- Turns a deadbolt's key motion into the bolt's stroke. Datum: its axis and mid-plane; x to the rear, y up, angles from x.
- Plates: 8.0 mm apart, 0.91 mm thick, with 8.15 mm holes. Their folded edges start at y = 16.3; above that, stay within 1.5 mm of the mid-plane.
- Drive: two blades, 4.2 by 1.21 mm, enter from opposite ends and pass side by side; width at 140° when thrown; 1 N·m.
- Link pivot: 3.5 mm pin at 18 mm radius, from 159° (thrown) to 59°, with 2.6 mm between the links; 791 N when thrown, passing 3.5 mm from the axis.
- Fixed 4 mm screws at (±11, 3.5).
- Stops: 4 mm pins at (−18.67, 1.60) and (16.42, 6.75).
- A leaf spring's crest, 4.5 mm below the axis, must snap the hub to either end.
- Greased; 200,000 a year.

Journals, cam, crank and a shaped slot all lie along one axis, so the hub is pressed from steel powder, sintered and hardened. Machining it would take many cuts.

A straight crank would strike a screw when thrown. The arm therefore runs out at 140° to a knee at 14.5 mm radius and turns there to the pivot, clearing both screws by about 0.3 mm. The eye is 2.4 mm thick, to fit between the links. Where it meets the arm, 791 N × 3.6 mm on a 2.4 by 5.8 mm section gives about 210 MPa.

When thrown, the eye itself rests on its stop. A horn on the crank meets the other stop when withdrawn.

Opposite the knee is a pointed cam, 7.2 mm high before its tip is rounded. It passes the spring's crest at mid-swing, so either flank is driven on to a stop. One 4.6 by 2.7 mm slot takes both blades, and funnels at its ends guide them in.

CAD program (CadQuery, mm):

```python
"""Hub."""

from math import atan2, cos, degrees, dist, hypot, radians, sin
import cadquery as cq

TAIL_T = 1.21
TAIL_W = 4.2
TAIL_GAP = 0.15
SIDE_T = 0.91
SIDE_GAP = 8
FOLD_TOP = 17.7
FOLD_R = 0.5
FOLD_Y = FOLD_TOP - SIDE_T - FOLD_R
HORN_FRONT, HORN_REAR, HORN_PEAK, HORN_HOLLOW, HORN_R = -18.5, -11.5, 19.8, 17.6, 1.5  # on the crank, in the case's open top
HORN_STOP_Y = 15  # withdrawn, its rear flank lies on a rivet
CRANK = 18
THROWN = 159
SWING = 100
KNEE, KNEE_ANGLE, KNEE_R, ARM_W = 14.5, 90 + SWING / 2, 2.9, 4.2  # the arm is cranked to pass the screws
EYE_R, EYE_T = 3.2, 2.4
HUB_D = 8
HUB_W = SIDE_GAP - 0.2
HUB_L = SIDE_GAP + 2.2
HUB_SLOT, HUB_FUNNEL = (TAIL_W + 0.4, 2 * (TAIL_T + TAIL_GAP)), 0.8
CAM_R, CAM_FLANK, CAM_PEAK, CAM_FOOT = 4.2, 5.7, 7.2, 49  # the peak passes the leaf's crest at mid-swing
PIVOT_HOLE = 3.6


def polar(radius, angle):
    return (radius * cos(radians(angle)), radius * sin(radians(angle)))


CRANK_PIN = polar(CRANK, THROWN)


def plane():
    """The underside of the full width."""
    return cq.Workplane("XY", origin=(0, 0, -HUB_W / 2))


def disc(center, radius):
    return plane().moveTo(*center).circle(radius).extrude(HUB_W)


def arm(start, end, width):
    """A round-ended bar between two centres."""
    (x0, y0), (x1, y1) = start, end
    return (
        plane()
        .center((x0 + x1) / 2, (y0 + y1) / 2)
        .slot2D(dist(start, end) + width, width, degrees(atan2(y1 - y0, x1 - x0)))
        .extrude(HUB_W)
    )


knee, lobe = polar(KNEE, KNEE_ANGLE), KNEE_ANGLE + 180
horn = (
    plane()
    .polyline([(HORN_FRONT, CRANK_PIN[1]), (HORN_REAR, knee[1]), (HORN_REAR, HORN_PEAK),
               ((HORN_FRONT + HORN_REAR) / 2, HORN_HOLLOW), (HORN_FRONT, HORN_PEAK)])
    .close()
    .extrude(HUB_W)
    .edges("|Z")
    .filter(lambda e: e.Center().y > HORN_STOP_Y)
    .fillet(HORN_R)
)

# a pointed cam: the leaf drives it down either flank to the stop
cam = (
    plane()
    .moveTo(*polar(CAM_R, lobe + CAM_FOOT))
    .threePointArc(polar(CAM_R, lobe + 180), polar(CAM_R, lobe - CAM_FOOT))
    .threePointArc(polar(CAM_FLANK, lobe - CAM_FOOT / 2), polar(CAM_PEAK, lobe))
    .threePointArc(polar(CAM_FLANK, lobe + CAM_FOOT / 2), polar(CAM_R, lobe + CAM_FOOT))
    .close()
    .extrude(HUB_W)
    .edges(cq.selectors.NearestToPointSelector((*polar(CAM_PEAK, lobe), 0)))
    .fillet(0.5)
)

crank = (
    cam
    .union(arm((0, 0), knee, ARM_W))
    .union(arm(knee, CRANK_PIN, 2 * KNEE_R))
    .edges("|Z")
    .filter(lambda e: e.Center().x < 0 and e.Center().y > 0.5 and hypot(e.Center().x, e.Center().y) < KNEE - 1.5)
    .fillet(1.5)
)
crank = (
    crank
    .union(horn)
    .union(disc(CRANK_PIN, EYE_R))
    .cut(disc(CRANK_PIN, PIVOT_HOLE / 2))
    .edges("|Z")
    .filter(lambda e: round(e.Center().x, 1) in (HORN_FRONT, HORN_REAR) and e.Center().y < HORN_STOP_Y)
    .fillet(HORN_R)
)

full_width = (
    crank
    .intersect(disc((0, 0), FOLD_Y - 0.3))  # the full width passes under the fold
    .cut(disc(CRANK_PIN, EYE_R + 1))  # room for the links
)
hub = (
    crank
    .intersect(cq.Workplane("XY").box(60, 60, EYE_T))
    .union(full_width)
    .union(cq.Workplane("XY").cylinder(HUB_L, HUB_D / 2))
)

# one slot, which the tailpieces can enter in one way only
slot = cq.Sketch().rect(*HUB_SLOT, KNEE_ANGLE).vertices().fillet(0.25)
mouth = cq.Sketch().rect(HUB_SLOT[0] + 2 * 0.2, HUB_SLOT[1] + 2 * 0.2, KNEE_ANGLE).vertices().fillet(0.25 + 0.2)
funnel = (
    cq.Workplane("XY", origin=(0, 0, HUB_L / 2 - HUB_FUNNEL))
    .placeSketch(mouth)
    .extrude(HUB_FUNNEL, taper=-40)
)
hub = (
    hub
    .cut(cq.Workplane("XY", origin=(0, 0, -HUB_L)).placeSketch(slot).extrude(2 * HUB_L))
    .cut(funnel)
    .cut(funnel.mirror("XY"))
)

result = hub
```
